- First gear of the drive that turns a robot on its base. It sits on a motor shaft that points down.
- Datum: the motor's mounting face; depths are below it.
- Shaft: 38 mm, ends at 80, with a shoulder at 12. Key 10 x 8 x 50, 5 deep in the shaft. M12 thread in its end.
- Mating gear: module 3, 89 straight teeth, 20°, from 53 to 83 deep, 177 mm between the axes.
- Below: a fixed rim at 88; inside it, moving parts from 102 down.
- Torque 46 N m all day, 125 N m at peak, 3300 rpm, both ways.
- Gear oil, up to 55 °C outside.
- 400 a year.

The centre distance gives the teeth: 2 x 177 / 3 − 89 = 29, so the pitch circle is 87 mm.

At 46.3 N m the teeth push with 1064 N, which makes a nominal contact stress of about 350 MPa, and 570 at peak. That doesn't need case-hardened, ground teeth. I buy 42CrMo4 already tempered, hob it to size on the finished bore, and nitride it. Nitriding is cool enough not to warp the teeth, so tooth grinding drops out.

The teeth are 34 mm wide, from 52 to 86 deep. They overlap the mating gear at both ends, so its full 30 mm carries even if the heights are a little off.

A 60 mm hub reaches up to the shaft's shoulder. Over the keyway it still has 7.7 mm of wall. An end washer clamps the pinion against that shoulder. It lies in a recess 52 across and 5 deep, because on the end face it would push the screw's head right down to the moving parts. As it is, 5 mm stay free.

CAD program (build123d, mm):

```python
"""A1 pinion. Z = 0 is its lower end, 86 mm below the motor's mounting face, and Z points up to the motor."""

import math
from collections import namedtuple
from build123d import *

Motor = namedtuple("Motor", "side length plate pilot circle screw screw_length shaft shaft_length key end_thread power_plug kg rating")
Rating = namedtuple("Rating", "kw rpm amps stall peak brake")  # power, speed and current without end; torques in N m
LARGE_MOTOR = Motor(190, 320, 18, 180, 215, 12, 35, 38, 80, (10, 8, 50, 5), 12, 40, 50, Rating(16, 3300, 25, 56, 125, 100))
PILOT_LENGTH = 10  # longer than the standard's, to take an O-ring
Stage = namedtuple("Stage", "module pinion wheel width hub spigot screws tube seal washer sunk")
A1_STAGE = Stage(3, 29, 89, 30, 60, 112, (136, 8, 8, 30), (88, 100), (100, 120, 12), (13, 50, 4), 5)
BACKLASH = 0.1
PINION_WIDER = 4


def polar(r, angle, centre=(0, 0)):
    return centre[0] + r * math.cos(math.radians(angle)), centre[1] + r * math.sin(math.radians(angle))


HERE = Location()
SIDE = Plane.XZ.location


def corners(points):
    """For each corner (x, y, radius): where its rounding starts, its middle and its end; a sharp corner is one point."""
    out = []
    for before, here, after in zip([points[-1], *points], points, [*points[1:], points[0]]):
        p = Vector(*here[:2])
        if len(here) == 2:
            out.append([p])
            continue
        a, b = (Vector(*before[:2]) - p).normalized(), (Vector(*after[:2]) - p).normalized()
        half = math.acos(a.dot(b)) / 2
        leg = here[2] / math.tan(half)
        out.append([p + a * leg, p + (a + b).normalized() * (here[2] / math.sin(half) - here[2]), p + b * leg])
    return out


def profile(points):
    """A face inside the corners (x, y) or (x, y, radius)."""
    spots = corners(points)
    arcs = [Edge.make_three_point_arc(*s) for s in spots if len(s) == 3]
    lines = [Edge.make_line(a[-1], b[0]) for a, b in zip(spots, [*spots[1:], spots[0]]) if (a[-1] - b[0]).length > 1e-6]
    return Face(Wire(arcs + lines))


def turned(points, at=HERE):
    """A revolve of the corners (r, z) about Z."""
    return Solid.revolve(profile(points).moved(SIDE), 360, Axis.Z).moved(at)


def disc(d, z0, z1, at=HERE):
    return Solid.make_cylinder(d / 2, abs(z1 - z0), Plane.XY.offset(min(z0, z1))).moved(at)


def gear_outline(module, teeth):
    """Involute teeth of 20 degrees, the first one on +X.

    They are finish-hobbed last, on the ground bore, in steel that comes quenched and tempered, and then only nitrided, so no quench warps them.
    Their flanks carry a nominal 350 MPa at rated torque, and the steel under the skin bears 700."""
    pitch = module * teeth / 2
    base, root, tip = pitch * math.cos(math.radians(20)), pitch - 1.25 * module, pitch + module

    def half_angle(r):
        roll = math.acos(min(base / r, 1))
        return math.degrees((math.pi * module / 2 - BACKLASH) / (2 * pitch) + math.tan(math.radians(20)) - math.radians(20) - math.tan(roll) + roll)

    radii = [root + (tip - root) * k / 6 for k in range(7)]
    edges, step = [], 360 / teeth
    for k in range(teeth):
        rising, falling = ([polar(r, k * step + side * half_angle(r)) for r in radii] for side in (-1, 1))
        edges += [Edge.make_spline([Vector(p) for p in rising]), Edge.make_three_point_arc(rising[-1], polar(tip, k * step), falling[-1]), Edge.make_spline([Vector(p) for p in falling[::-1]]),
                  Edge.make_three_point_arc(falling[0], polar(root, (k + 0.5) * step), polar(root, (k + 1) * step - half_angle(root)))]
    return Face(Wire(edges))


def keyway_top(motor):
    """DIN 6885: from the axis to the floor of the hub's keyway."""
    return motor.shaft / 2 + motor.key[1] - motor.key[3] + 0.3


def pinion_length(stage, motor):
    return motor.shaft_length - PILOT_LENGTH - 1 + stage.sunk


def pinion_bore(stage, motor):
    """The end washer is sunk, so that it and its screw run clear of the reducer."""
    long, r, room = pinion_length(stage, motor), motor.shaft / 2, stage.washer[1] / 2 + 1
    return [(room, 0), (room, stage.sunk), (r + 0.5, stage.sunk), (r, stage.sunk + 0.5), (r, long - 0.5), (r + 0.5, long)]


def revolved(outside, inside=None):
    """A turned piece from its outer and inner profile (r, z), each with z rising."""
    return turned(outside + (inside[::-1] if inside else [(0, outside[-1][1]), (0, outside[0][1])]))


stage = A1_STAGE
motor = LARGE_MOTOR

long = pinion_length(stage, motor)
with BuildPart() as pinion:
    extrude(gear_outline(stage.module, stage.pinion), stage.width + PINION_WIDER, dir=(0, 0, 1))
    add(disc(stage.hub, 0, long))
    add(revolved(pinion_bore(stage, motor)), mode=Mode.SUBTRACT)
    Box(keyway_top(motor), motor.key[0], long, align=(Align.MIN, Align.CENTER, Align.MIN), mode=Mode.SUBTRACT)

result = pinion.part
```
